Rollers at the four corners keep a pallet shuttle straight between the steel webs of its rails. This is the running surface of one roller.

- It sits on a steel hub with a knurled rim, 38 in diameter and 14 wide.
- The roller's axis is upright, 30 mm from the web when the shuttle is centred.
- Rails and chassis scatter by 8.4 mm in all across the lane; the shuttle must never jam.
- Apart from that, play should be small, so that the shuttle does not run askew.
- Travel speed up to 1.0 m/s. Side load taken as 5% of the loaded weight, 850 N, on one roller.
- Galvanised webs, sometimes frosted, down to −30 °C. The zinc should last.
- 1600 a year.

The diameter follows from the scatter. At 50 mm the tyre leaves 30 − 25 = 5 mm to the web on each side. That is 10 mm in all against 8.4, so the shuttle stays free at the worst rail and has little more play than it needs.

A steel rim would wear through the zinc and ring at every contact. TPU is soft enough to spare it and tough enough to roll under 850 N. It is injection moulded straight onto the hub, where the knurl locks it against turning; a pushed-on ring would creep. At 1600 a year a simple mould pays.

The wall is an even 6 mm, which cools evenly and cushions a knock. The tyre covers the full 14 mm of the rim. Its outer edges are rounded by 2.5 mm, so that a web which leans a little does not load a sharp corner and tear it.

The part in OpenSCAD (millimetres):

```openscad
// Guide tyre.

$fn = 96;

GUIDE_D = 50;
GUIDE_W = 14;
GUIDE_RIM_D = 38;

rim_d = GUIDE_RIM_D;
d = GUIDE_D;
width = GUIDE_W;
edge = 2.5;

// Half the section of the tyre, with its outer corners rounded.
module tread_section() {
    translate([rim_d / 2, -width / 2])
        square([(d - rim_d) / 2 - edge, width]);
    hull()
        for (z = [-1, 1])
            translate([d / 2 - edge, z * (width / 2 - edge)])
                circle(r = edge);
}

rotate_extrude()
    tread_section();
```
